A robot's hose inlet has a round flange, 100 mm across and 3 thick, with a 92 mm body behind it, and this part clamps that flange to the rear wall. The wall offers four M5 threads on a 118 mm circle, each ringed by a stop 22 mm across that stands level with the flange's seat, and the inlet may sit up to 3 mm off centre and at any angle; washers 20 mm across go under the screws' heads. The hose may pull 400 N sideways in any direction, 75 mm behind the seat, in spray and dirt, and the yearly need is 40.

The inlet's place varies, so the collar follows it and the screws give way. It fits over the 92 mm body with a 93 mm bore and takes the flange in a recess of 100.4 × 2.8 mm. The screw holes are 11 mm, which lets an M5 screw sit 3 mm off in any direction; the 20 mm washers still cover them.

The recess is shallower than the flange is thick, so that the collar surely clamps. At an equal 3 mm the lugs would land on the stops with no squeeze left for the flange, and with a tolerance of 0.1 mm on each the flange could be 0.2 mm loose. The recess is therefore 2.8 ± 0.05 mm deep, which leaves a squeeze of 0.05 to 0.35 mm.

The pull makes 400 × 75 = 30 N m. If two opposite screws carry it alone, each sees 30 / 0.118 = 254 N. The 3.2 mm lip holds the flange on only 96 mm across, so it takes 30 / 0.096 = 313 N, about 2 mm from its root: 0.63 N m on a width of 22 mm, or 17 MPa. The lip also bears about half of each screw's preload; the lug's outer end bears the rest. At 2 N m that half is 1,000 N, or 53 MPa, and the pull brings the lip to some 70 MPa.

The lug is bent harder across its hole, which leaves 11 mm of its width. The lip bears 11 mm from the hole's middle and the washer, on the hole's rim, 3.5 mm on average, so 1,313 N × 7.5 mm = 9.8 N m, or 150 MPa, where 6061-T6 yields at 240. At 3 N m it would be 205 MPa, and a preload a third over would bend the lug for good, so the screws get 2 N m.

I mill it from aluminium plate, 6 mm thick, in two set-ups: a 108 mm disc with four rounded lugs, 22 mm wide, that stand on the stops. The corners between them have a radius of 6.5 mm. It is then tumbled and left bare.

The part in CadQuery (millimetres):

```python
"""Inlet collar. Clamps the inlet's flange by four lugs, at whatever angle the inlet sits. The face at z = 0 stands on the stops."""

import math
import cadquery as cq

INLET_FLANGE, INLET_BODY, INLET_SCREW_PCD = (100, 3), (92, 45), 118
INLET_COLLAR, INLET_LUG_R, INLET_PLAY = (108, 6), 11, 0.4
INLET_FLOAT, INLET_SQUEEZE = 3, 0.2  # the recess is so much shallower than the flange is thick; its depth is held to 0.05 either way

INLET_COLLAR_BORES = (INLET_FLANGE[0] + INLET_PLAY, INLET_BODY[0] + 1)

recess, bore = INLET_COLLAR_BORES
collar = cq.Workplane("XY").circle(INLET_COLLAR[0] / 2).extrude(INLET_COLLAR[1])
for angle in (45, -45):
    lugs = (
        cq.Workplane("XY")
        .slot2D(INLET_SCREW_PCD + 2 * INLET_LUG_R, 2 * INLET_LUG_R, angle)
        .extrude(INLET_COLLAR[1])
    )
    collar = collar.union(lugs)

# the corners where the lugs leave the round
collar = (
    collar.edges("|Z")
    .filter(lambda e: math.hypot(e.Center().x, e.Center().y) < INLET_COLLAR[0] / 2 + 1)
    .fillet(6.5)
)

collar = (
    collar.faces("<Z")
    .workplane(origin=(0, 0, 0))
    .cboreHole(bore, recess, INLET_FLANGE[1] - INLET_SQUEEZE)
    .faces("<Z")
    .workplane(origin=(0, 0, 0))
    .polarArray(INLET_SCREW_PCD / 2, 45, 360, 4)
    .hole(5 + 2 * INLET_FLOAT)
)

result = collar
```
